What I need is the rear pivot of a robot finger that rocks sideways by up to 20°. It also has to turn the angle sensor behind the frame.

Measure from the rear face of the finger's housing, positive to the back:
- Housing leg: aluminium, 3.49 mm thick, with a 3 mm H6 bore that has a 0.3 mm chamfer at its rear mouth. Nothing may stand out at its far side. The pivot must not turn in it.
- Gap to the frame: 0.215 mm, with a 0.2 mm washer in it.
- Frame: from 0.215 to 4.715 mm, with a 4 mm bore in which the pivot turns.
- Sensor: on the frame's rear face, 2 mm thick. Its 3 mm D-shaped hole has a flat 1 mm from the axis, and lies from 0.6 to 1.6 mm behind the frame; before it the sensor is open, 4.6 mm wide.

The worst load is about 90 N across the axis, when a heavy bag hangs in the hand. Motion is slow and greased. The pivot goes in from the back. Please plan for 900 a year.

One stepped pin can do all three jobs. The front step is 3.015 mm across and 3.19 mm long: it presses into the H6 bore and stops 0.3 mm short of the leg's far side. The middle step is 3.98 mm and runs in the frame's 4 mm bore. Its shoulder sits on the leg and sets the depth of the press. The shoulder's chamfer is only 0.05 mm, which leaves a face 3.88 mm across. The bore's mouth is 3.6 mm wide, so a ring 0.14 mm wide bears; a 0.15 mm chamfer would leave a ring of only 0.04 mm.

The highest bending is where the bore takes hold, 0.3 mm in front of that shoulder: 90 N × 2.8 mm on a 3 mm section gives about 95 MPa. Quenched and tempered 42CrMo4 carries that easily. It also gives a hard journal against aluminium, where the pressure is 90 N / (4 × 4.5 mm) = 5 MPa.

The rear stub is 3 mm across and 2 mm long, with a flat 1 mm from the axis, so it turns the sensor directly. The pin is turned from bar, the flat is milled, and the steel is blackened.

CAD program (CadQuery, mm):

```python
"""Spread trunnion."""

import cadquery as cq

FINGER_Y = -7
JOURNAL = 0.02  # taken off a made shaft that runs
TURNED_TIGHT = 0.015  # added to a bush or trunnion that is pressed in
LEAD = 0.3  # lead-in chamfer
SHOULDER_LEAD = 0.05  # chamfer on the shoulder's outer edge, small so that the shoulder bears round the bore's mouth
SHAFT = 3
FLAT = 1  # flat of a 3 mm D-shaft, from its axis
SHIM = 0.2
SENSOR_HEIGHT = 2
LEG_GAP = (1.5, 16.3)
LEG_FLOAT = 0.015  # play left beside the washer, between leg and frame
SLIDE = 0.2  # the stub stays round over this length, before its flat begins
FRAME_FRONT = 13
FRAME_BACK = 17.5


def turning(*profile):
    """Revolves a profile of (radius, height) about the z axis."""
    return cq.Workplane("XZ").polyline(profile).close().revolve(360, (0, 0, 0), (0, 1, 0))


LEG_BACK = FRAME_FRONT - FINGER_Y - SHIM - LEG_FLOAT


def wiper_stub(start):
    """The D-shaped end that turns a potentiometer which sits at start."""
    r, end = SHAFT / 2, start + SENSOR_HEIGHT
    stub = turning((0, start - 1), (r, start - 1), (r, end - LEAD), (r - LEAD, end), (0, end))
    flat = cq.Workplane("XY", origin=(-SHAFT, -SHAFT, start + SLIDE)).box(
        SHAFT - FLAT, 2 * SHAFT, SENSOR_HEIGHT - SLIDE, centered=False
    )
    return stub.cut(flat)


tip, r, leg = (SHAFT + TURNED_TIGHT) / 2, (SHAFT + 1 - JOURNAL) / 2, LEG_BACK - LEG_GAP[1] - LEAD
length = FRAME_BACK - FINGER_Y - LEG_BACK
trunnion = turning(
    (0, -leg),
    (tip - LEAD, -leg),
    (tip, LEAD - leg),
    (tip, 0),
    (r - SHOULDER_LEAD, 0),
    (r, SHOULDER_LEAD),
    (r, length),
    (0, length),
).union(wiper_stub(length))

result = trunnion
```
